In a fast steering servo, this wheel takes the drive from the motor and passes it to the pinion it is fixed on. It starts, stops and reverses constantly, so its inertia matters. 3,000 are made a year.

- Driving pinion: 10 teeth, module 0.3, 20°, shifted +0.4 module, tip 3.78 mm. Axes 4.46 mm apart; reduction 1.9 to 1.
- Its own pinion has a stub 1.6 mm long to carry it: the pinion's 10 teeth (module 0.3, shift +0.4) turned down to 3.1 mm. The stub enters from above and has a small fillet at its shoulder.
- Height available: 2.1 mm between the housing and the next wheel, with a 0.1 mm shim below.
- Torque: 0.05 N m in bursts. Speed: up to 13,950 rpm, greased.

Low inertia and a light load point to aluminium. The tooth force is only about 18 N, so 7075-T6 is strong enough.

The wheel has 19 teeth for the 1.9 to 1. That shares no factor with 10, so each tooth meets every pinion tooth and wear spreads. It needs no profile shift, since the pinion's own shift accounts for the centre distance. Each tooth is 0.04 mm thin for running play.

It is 1.6 mm wide, the full length of the stub. The hole is broached to the stub's toothed form, 0.01 mm tight, so the teeth carry the torque and the wheel cannot slip. The hole's inner teeth end on a 2.8 mm bore, clear of the stub's roots. A countersink 3.3 mm across on the upper face clears the fillet at the shoulder, so the wheel seats fully.

The part in CadQuery (millimetres):

```python
"""First wheel."""

from math import acos, cos, degrees, pi, radians, sin, tan
import cadquery as cq

EDGE = 0.15


class Teeth:
    """Involute spur teeth. shift and topping are in modules, backlash in millimetres off the tooth."""

    def __init__(self, module, count, shift, topping=0, backlash=0.01):
        self.module = module
        self.count = count
        self.shift = shift
        self.topping = topping
        self.backlash = backlash

    @property
    def pitch_d(self):
        return self.module * self.count

    @property
    def tip_d(self):
        return self.module * (self.count + 2 + 2 * self.shift - 2 * self.topping)

    @property
    def root_d(self):
        return self.module * (self.count - 2.5 + 2 * self.shift)


PRESSURE_ANGLE = 20
WHEEL_1 = Teeth(0.3, 19, 0, backlash=0.04)
PINION_1 = Teeth(0.3, 10, 0.4, 0.1)
STUB_1_D = 3.1
STUB_GRIP = 0.01
HUB_1_BORE = 2.8
HUB_LEAD = 0.1  # the countersink reaches past the whole broached hole, and clears the fillet at the stub's shoulder


def polar(centre, radius, angle):
    return centre[0] + radius * cos(radians(angle)), centre[1] + radius * sin(radians(angle))


WHEEL_1_T = 1.6


def flank(teeth, tip_d=None, grow=0.0):
    """Radius and half angle of a tooth at its root, and at the foot, middle and tip of its involute."""
    alpha = radians(PRESSURE_ANGLE)
    base = teeth.pitch_d / 2 * cos(alpha)
    thick = teeth.module * (pi / 2 + 2 * teeth.shift * tan(alpha)) - teeth.backlash + grow
    half = lambda r: degrees(thick / teeth.pitch_d + tan(alpha) - alpha - tan(acos(base / r)) + acos(base / r))
    root, tip = (teeth.root_d + grow) / 2, ((tip_d or teeth.tip_d) + grow) / 2
    foot = max(base, root)
    return [(root, half(foot))] + [(r, half(r)) for r in (foot, (foot + tip) / 2, tip)]


def gear_outline(teeth, tip_d=None, grow=0.0):
    """The toothed outline, with a tooth on +X."""
    root, foot, middle, tip = flank(teeth, tip_d, grow)
    pitch = 360 / teeth.count
    outline = cq.Workplane("XY").moveTo(*polar((0, 0), root[0], -root[1]))
    for k in range(teeth.count):
        at = lambda point, side, turn=0: polar((0, 0), point[0], (k + turn) * pitch + side * point[1])
        if foot[0] > root[0]:
            outline = outline.lineTo(*at(foot, -1))
        outline = (
            outline
            .threePointArc(at(middle, -1), at(tip, -1))
            .threePointArc(at(tip, 0), at(tip, 1))
            .threePointArc(at(middle, 1), at(foot, 1))
        )
        if foot[0] > root[0]:
            outline = outline.lineTo(*at(root, 1))
        outline = outline.threePointArc(at(root, 0, 0.5), at(root, -1, 1))
    return outline.close()


def turned(*points):
    """A turned piece from the (diameter, height) points of its section, revolved about Z."""
    return (
        cq.Workplane("XZ")
        .polyline([(d / 2, z) for d, z in points])
        .close()
        .revolve(360, (0, 0, 0), (0, 1, 0))
    )


def bore_tool(d, mouth, floor, lead=EDGE):
    """A bore from mouth to floor with its lead-in chamfer."""
    way = 1 if floor > mouth else -1
    return turned((0, mouth), (d + 2 * lead, mouth), (d, mouth + way * lead), (d, floor), (0, floor))


teeth = WHEEL_1
width = WHEEL_1_T
pinion = PINION_1
stub_d = STUB_1_D
bore = HUB_1_BORE

result = (
    gear_outline(teeth).extrude(width)
    .cut(gear_outline(pinion, stub_d, -STUB_GRIP).extrude(width))
    .cut(bore_tool(bore, width, 0, (stub_d - bore) / 2 + HUB_LEAD))
)
```
